When a warehouse robot docks, a cabinet's sprung finger presses on this part and feeds 16 A into the battery, several times a day. It lies level in a groove 12.4 mm wide and 2 mm deep, along the upright face of an insulating block 170 mm long, fixed at two M5 threads 150 mm apart, with a second one parallel at 22 mm pitch, and the finger reaches it through a window 96 mm wide and 36 mm high, centred on the pair. One end also takes the ring terminal of the charging lead, the robot may stop 10 mm to either side, and 1,000 are needed a year.

A finger that lands anywhere along the window's width must find clean, flat metal. A sawn copper bar, 168 x 12 x 6 mm, gives that with two drilled holes and no tooling. Silver plating, 8 µm thick, keeps the contact resistance low, since silver's tarnish is soft and gives way under the sprung finger.

The length puts both screws 75 mm from the middle, well outside the window's 48 mm, so neither the heads nor the lead's terminal can meet the finger. The 12 mm height leaves 10 mm between the two bars, and together they span 34 mm of the 36 mm window.

Current doesn't set the section. At a 5.5 mm hole 39 mm² remain, which carry 16 A at 0.4 A/mm². The 6 mm thickness lets the bar sit partly sunk in the block and still stand proud for the finger.

CAD program (CadQuery, mm):

```python
"""Charging contact, drawn on its back: z points out of the block to the finger, and y runs along its 12 mm height."""

import cadquery as cq

CONTACT = (168, 12, 6)
CONTACT_BOLTS = 150
CLEAR = {3: 3.4, 4: 4.5, 5: 5.5, 6: 6.6, 8: 9}


def make_charging_contact():
    return (
        cq.Workplane("XY")
        .box(*CONTACT, centered=(True, True, False))
        .faces(">Z")
        .workplane(origin=(0, 0, CONTACT[2]))
        .pushPoints([(-CONTACT_BOLTS / 2, 0), (CONTACT_BOLTS / 2, 0)])
        .hole(CLEAR[5])
    )


result = make_charging_contact()
```
